- A washer under the one screw that holds a swinging blade on a shuttle's arm. It should also mark the pivot, so that a fitter sees at a glance where the blade comes off.
- It lies on a black steel collar, 28 mm across, with a 1 mm chamfer at the edge.
- The screw is an M6 button head, 10.5 mm across, tightened to about 8 kN.
- At most 3 mm thick, or the screw loses too much thread.
- Dry indoor air; totes pass close by.
- 2,400 a year.

To stand out against black steel without paint that the screw would scrape off, the washer is brass. C360 turns cleanly from bar and is parted off finished, and in dry air it needs no coating.

The screw's head bears on a ring from 6.6 to 10.5 mm. That is about 52 mm², so 8 kN presses with some 150 MPa, which the brass can take.

I make it 22 mm across. That shows a broad bright disc, yet stays inside the collar's 26 mm flat face, so no edge hangs over the chamfer. At 2 mm thick it leaves the screw 1 mm more thread than the limit asks. The outer edge is chamfered 0.5 mm, so that a passing tote slides off it.

The part in build123d (millimetres):

```python
"""Finger cap."""

import math
from collections import namedtuple
from build123d import *

Z = Vector(0, 0, 1)
Bush = namedtuple("Bush", "bore d length flange_d flange")
FINGER_BUSH = Bush(12, 14, 12, 20, 1)
FINGER_T = 8
FINGER_COLLAR_L, FINGER_CAP_D, FINGER_CAP_T = 7, 22, 2
FINGER_FLANGE_T = 3
FINGER_PLAY = 0.1
FINGER_GAP = FINGER_BUSH.flange + FINGER_PLAY + FINGER_FLANGE_T
CAP, BUTTON, SUNK, HEX, GRUB = "ISO4762", "ISO7380", "ISO10642", "ISO4017", "ISO4026"
SCREW_TITLE = {CAP: "Cap screw", BUTTON: "Button screw", SUNK: "Countersunk screw", HEX: "Hexagon bolt", GRUB: "Set screw"}
PITCH = {3: 0.5, 4: 0.7, 5: 0.8, 6: 1, 8: 1.25, 10: 1.5, 12: 1.75}
TAP_DRILL = {3: 2.5, 4: 3.3, 5: 4.2, 6: 5, 8: 6.8, 10: 8.5, 12: 10.2}
CLEARANCE = {3: 3.4, 4: 4.5, 5: 5.5, 6: 6.6, 8: 9, 10: 11, 12: 13}
COUNTERSINK = {3: 6.8, 4: 9}
Bore = namedtuple("Bore", "at way d depth through thread tapped sink reamed", defaults=(True, 0, 0, 0, False))


class Screws(namedtuple("Screws", "kind size length heads way grip")):
    """Like screws that go in side by side: where their heads bear, the way that they point, and the thickness that they clamp."""

    @property
    def name(self):
        """The shuttle's screws come with a polyamide patch on the thread, DIN 267-28."""
        return f"{SCREW_TITLE[self.kind]} M{self.size}x{self.length}" + ", locking patch" * (self.kind != HEX)

    def mirrored(self, sx, sy=1):
        flip = lambda v: Vector(sx * v.X, sy * v.Y, v.Z)
        return self._replace(heads=[flip(Vector(p)) for p in self.heads], way=flip(self.way))

    def moved(self, frame):
        return self._replace(heads=[point(frame, p) for p in self.heads], way=heading(frame, self.way))

    def clear(self, depth=None, start=0):
        """Their clearance holes, in a piece that begins start under the heads."""
        sink = COUNTERSINK[self.size] if self.kind == SUNK and not start else 0
        return [Bore(Vector(p) + self.way * start, self.way, CLEARANCE[self.size], depth or self.grip, sink=sink) for p in self.heads]

    def tap(self, through=None):
        """Their tapped holes: through a wall of that thickness, or blind with room under the tip."""
        pitch = PITCH[self.size]
        tapped = through or math.ceil(self.length - self.grip + 1.5 * pitch)
        depth = through or math.ceil(tapped + 2.5 * pitch)
        return [Bore(Vector(p) + self.way * self.grip, self.way, TAP_DRILL[self.size], depth, bool(through), self.size, tapped) for p in self.heads]


def point(frame, p):
    return (frame * Pos(Vector(p))).position


def heading(frame, way):
    return point(frame, way) - frame.position


FINGER_TOP, FINGER_SHAFT_END = FINGER_GAP + FINGER_T + FINGER_COLLAR_L, FINGER_GAP + FINGER_T - 0.5
FINGER_SCREW = Screws(BUTTON, 6, 20, [(0, 0, FINGER_TOP + FINGER_CAP_T)], -Z, FINGER_TOP + FINGER_CAP_T - FINGER_SHAFT_END)
CUT = Mode.SUBTRACT


def rod(d, z0, z1, mode=Mode.ADD):
    with Locations((0, 0, (z0 + z1) / 2)):
        Cylinder(d / 2, abs(z1 - z0), mode=mode)


with BuildPart() as cap:
    rod(FINGER_CAP_D, 0, FINGER_CAP_T)
    chamfer(cap.edges().sort_by(Axis.Z)[-1], 0.5)
    rod(CLEARANCE[FINGER_SCREW.size], 0, FINGER_CAP_T, CUT)

result = cap.part
```
